The rear of a rotating camera drum needs an end plate. It turns with the drum, holds the small gearmotor that rotates it, carries a circuit board and retains the drum's bearings.

Datum is the drum's rear face, on its axis.

- Drum: bore 41 mm, outside 50 mm, four M2 threads on a 22.75 mm radius at 45 degrees to the vertical.
- Bearing: its inner ring, 50 to about 54 mm, ends level with the datum. The standing outer ring begins just beyond and must not be touched.
- Motor: in the drum, its shaft 14 mm below the axis and pointing rearward, with a 4 mm boss and M1.6 threads 4.5 mm to each side. Through its gears it turns the drum with up to 0.45 N m.
- Board: two M2 standoffs, 14.5 mm to each side and 3 mm below the axis.
- Slip-ring lead: on the axis; its plug, 10 x 3.4 mm, must pass through.

Dry inside; 150 a year.

The motor's pinion meshes with a gear on the drum's axis, so the plate has to be centred well. A 1 mm spigot of 40.94 mm does that in the 41 mm bore. It is turned in the same piece as the rim, from 6061 aluminium.

The rim is 53.5 mm wide and 2.5 mm thick. It overlaps the bearing's inner ring and keeps it from sliding off, yet stays inside the outer one. It does not clamp the ring, which ends level with the drum's face: the plate stops on the drum. Four M2 screws at 22.75 mm radius pull it onto the drum.

The motor's boss sits in a 4.2 mm hole, 14 mm below the centre. Its M1.6 screws are countersunk from behind, so that nothing stands up near the gears. Two M2 threads, drawn as 2 mm holes, take the standoffs.

In the middle is an 11 mm hole, large enough for the 10 mm plug, with a bevelled rear mouth so that a rubber sleeve round the slip ring's shaft can be pushed in. The holes are drilled and tapped in a jig after turning.

The model, in FreeCAD:

```python
"""Drum plate."""

import math
import FreeCAD as App
import Part
from FreeCAD import Vector

EDGE = 0.3  # lead-in of turned edges and seats
SINK = 2.24  # countersink's diameter over the thread's
DRUM_BORE = 41
DRUM_SCREW_R = 22.75
DRUM_PLATE = 2.5
DRUM_PILOT = 1
FINE_MODULE = 0.5
FINE_PINION = 17
SUN_TEETH = 39
ROTATE_MOTOR_R = FINE_MODULE * (FINE_PINION + SUN_TEETH) / 2
MICRO_SCREW = 4.5
STANDOFFS = [(-14.5, -3), (14.5, -3)]
ROTOR_HOLE = 11


def polar(r, angle):
    return r * math.cos(math.radians(angle)), r * math.sin(math.radians(angle))


def bolt_circle(r, count, start=0):
    return [polar(r, start + 360 * k / count) for k in range(count)]


def pair(x, y=0):
    return [(-x, y), (x, y)]


def turned(points):
    """Revolves a profile of points (radius, z) about z."""
    ring = [Vector(r, 0, z) for r, z in points]
    face = Part.Face(Part.makePolygon(ring + ring[:1]))
    return face.revolve(Vector(0, 0, 0), Vector(0, 0, 1), 360)


def drill(points, d, depth, sink=0):
    """Holes up into the plate's back at these points; sink is a countersink's diameter."""
    tools = []
    for x, y in points:
        mouth = Vector(x, y, -DRUM_PLATE)
        tools.append(Part.makeCylinder(d / 2, depth, mouth))
        if sink:
            tools.append(Part.makeCone(sink / 2, d / 2, (sink - d) / 2, mouth))
    return tools


def clearance(points, size, depth, sunk=False):
    d = {1.6: 1.8, 2: 2.2, 2.5: 2.7, 3: 3.4, 4: 4.5, 6: 6.6}[size]
    return drill(points, d, depth, SINK * size if sunk else 0)


rim, pilot, bore = 53.5 / 2, (DRUM_BORE - 0.06) / 2, ROTOR_HOLE / 2
plate = turned([
    (rim - EDGE, -DRUM_PLATE),
    (rim, -DRUM_PLATE + EDGE),
    (rim, -EDGE),
    (rim - EDGE, 0),
    (pilot, 0),
    (pilot, DRUM_PILOT - EDGE),
    (pilot - EDGE, DRUM_PILOT),
    (bore + EDGE, DRUM_PILOT),
    (bore, DRUM_PILOT - EDGE),
    (bore, 1 - DRUM_PLATE),
    (bore + 0.5, -DRUM_PLATE),
])

thick = DRUM_PLATE + DRUM_PILOT
holes = drill([(0, -ROTATE_MOTOR_R)], 4.2, thick)
holes += clearance(pair(MICRO_SCREW, -ROTATE_MOTOR_R), 1.6, thick, sunk=True)
holes += clearance(bolt_circle(DRUM_SCREW_R, 4, 45), 2, thick)
holes += drill(STANDOFFS, 2, thick)

result = plate.cut(holes).removeSplitter()
Part.show(result)
```
